This plate closes the gear chamber of a tube pump and centres its removable head. Take z along the pump's axis from the holder's rear face, y up. The holder offers a 29.4 mm seat from z = 12.5 to 15, a 1.5 mm wide key at the top, and two recesses in its wall at 13° and 167°, roofed at z = 4.4, each reached by a groove of about 14.9 mm radius. A 3 x 6 x 4 bush, soaked in oil, stands at z = 14.5 to 18.5 and carries 30 N from a 2.98 mm spindle. The head's bore is 29.56 mm; its rollers start at z = 19.7 and must stay free of oil. Its two tube slots, open from z = 15, need closing behind 4 mm tube legs at x = ±11.89, z = 24. Pulling the head off drags on the plate with up to 8 N. It may reach 115 °C. Quantity: 60,000 yearly.

A bush pressed into hot plastic needs a material that creeps little, so this is a PBT-GF30 moulding. The bush seat is 5.96 mm. A 1 mm floor in front of it, with a 3.4 mm hole for the spindle, keeps oil from the rollers.

The rim is 29.46 mm: a light press in the holder, and 0.05 mm of radial play in the head. Moulding scatter can lose a 0.06 mm press, so it only centres the plate. Two claws hold it against the pull of the head. They are 0.9 mm thick, hook under the recesses' roofs, and bend 0.54 mm going in: 3 × 0.9 × 0.54 / (2 × 8.3²) = 1.1% strain, against about 1.5% allowed.

Two fingers rise to z = 22, just under the tube, and fill the head's slots. The notch for the key lines them up.

The part in CadQuery (millimetres):

```python
"""Plate."""

import cadquery as cq
from math import radians, tan

PLAY = 0.2
DRAFT = 0.6
SHUT_OFF = 3
LEAN = tan(radians(DRAFT))
PUMP_R = 16.5
SEAM = 15
SPOUT_Y = 13
SPINDLE_D = 2.98
BUSH_L = 4
BUSH_ZS = (0, 14.5)
BUSH_SEAT, BUSH_BOSS, SPINDLE_HOLE = 5.96, 9.2, 3.4
LEDGE = 12.5
PLATE_FACE = 19.5
CHAMBER_R = 14.2
SEAT_R = 14.7
SLOT_FOOT = 4.8
PLATE_R = SEAT_R + 0.03
FINGER_X, KEY_W, KEY_H = 15.2, 1.5, 2  # the outer side of the plate's fingers; a key in the holder lines them up with the head's slots
CLAW_ANGLE, CLAW_W, CLAW_T, CLAW_BARB, CLAW_Z, CLAW_TIP = 13, 3.2, 0.9, 0.7, 4.2, 2.4  # two claws keep the plate in the holder when the head is drawn off
ROLLER_D = 11
TUBE_D = 4
TUBE_Z = 24
PINCH = 1.6
GIVE = 0.2  # the tube's 20 N part track and spindle: half by the play in register, latch and bushes, half as the head springs
TRACK_R = SPINDLE_D / 2 + ROLLER_D + PINCH - GIVE
LEG_X = TRACK_R - TUBE_D / 2


def prism(x0, x1, y0, y1, z0, z1, taper=DRAFT):
    """A block that narrows from z0 toward z1."""
    return (
        cq.Workplane("XY", origin=(0, 0, z0))
        .polyline([(x0, y0), (x1, y0), (x1, y1), (x0, y1)])
        .close()
        .extrude(z1 - z0, taper=taper)
    )


def turned(*points):
    """Revolves (r, z) about z."""
    return cq.Workplane("XZ").polyline(points).close().revolve(360, (0, 0), (0, 1))


def at_claws(shape):
    """The shape, drawn along x, at each of the plate's claws."""
    return [shape.rotate((0, 0, 0), (0, 0, 1), angle) for angle in (CLAW_ANGLE, 180 - CLAW_ANGLE)]


def claw_lane(inner, width, z0, z1):
    """A claw's width, from the radius inner outward; it narrows from z0 toward z1."""
    return prism(inner, PUMP_R + 0.5, -width / 2, width / 2, z0, z1, SHUT_OFF)


def bush_seat():
    return turned((0, BUSH_ZS[1]), (BUSH_SEAT / 2, BUSH_ZS[1]), (BUSH_SEAT / 2, BUSH_ZS[1] + BUSH_L), (0, BUSH_ZS[1] + BUSH_L))


finger, web, top = TUBE_Z - TUBE_D / 2, PLATE_FACE - 2, PLATE_R - (PLATE_FACE - SEAM) * LEAN
plate = (
    turned((PLATE_R - 0.6, SEAM + 0.1), (PUMP_R - 0.1, SEAM + 0.1), (PUMP_R - 0.25, finger), (PLATE_R - 0.45, finger))
    .intersect(prism(LEG_X - TUBE_D / 2, FINGER_X, SLOT_FOOT + 0.6, SPOUT_Y - 0.2, SEAM, TUBE_Z, 1))
)
plate = plate.union(plate.mirror("YZ"))  # two fingers close the head's slots behind the tube
plate = plate.union(
    turned((PLATE_R - 1.8, LEDGE), (PLATE_R, LEDGE), (PLATE_R, SEAM + 0.1), (top, PLATE_FACE - 0.4), (top - 0.4, PLATE_FACE),
           (SPINDLE_HOLE / 2, PLATE_FACE), (SPINDLE_HOLE / 2, BUSH_ZS[1]), (BUSH_BOSS / 2, BUSH_ZS[1]), (BUSH_BOSS / 2 + 0.1, web), (PLATE_R - 1.9, web))
)

back, hook = PLATE_R - CLAW_T, PLATE_R + CLAW_BARB
claw = turned((back - 0.5, LEDGE), (PLATE_R, LEDGE), (PLATE_R + 0.08, CLAW_Z), (hook, CLAW_Z), (hook, CLAW_Z - 0.4),
              (PLATE_R, CLAW_TIP), (back + 0.1, CLAW_TIP), (back, LEDGE - 0.8))
for placed in at_claws(claw.intersect(claw_lane(PLATE_R - 2, CLAW_W, SEAM + 0.1, CLAW_TIP))):
    plate = plate.union(placed)

plate = plate.cut(bush_seat())  # its floor keeps the bush's oil from the rollers
plate = plate.cut(prism(-KEY_W / 2 - 0.1, KEY_W / 2 + 0.1, CHAMBER_R - 2, PUMP_R, LEDGE, LEDGE + KEY_H + PLAY))

result = plate
```
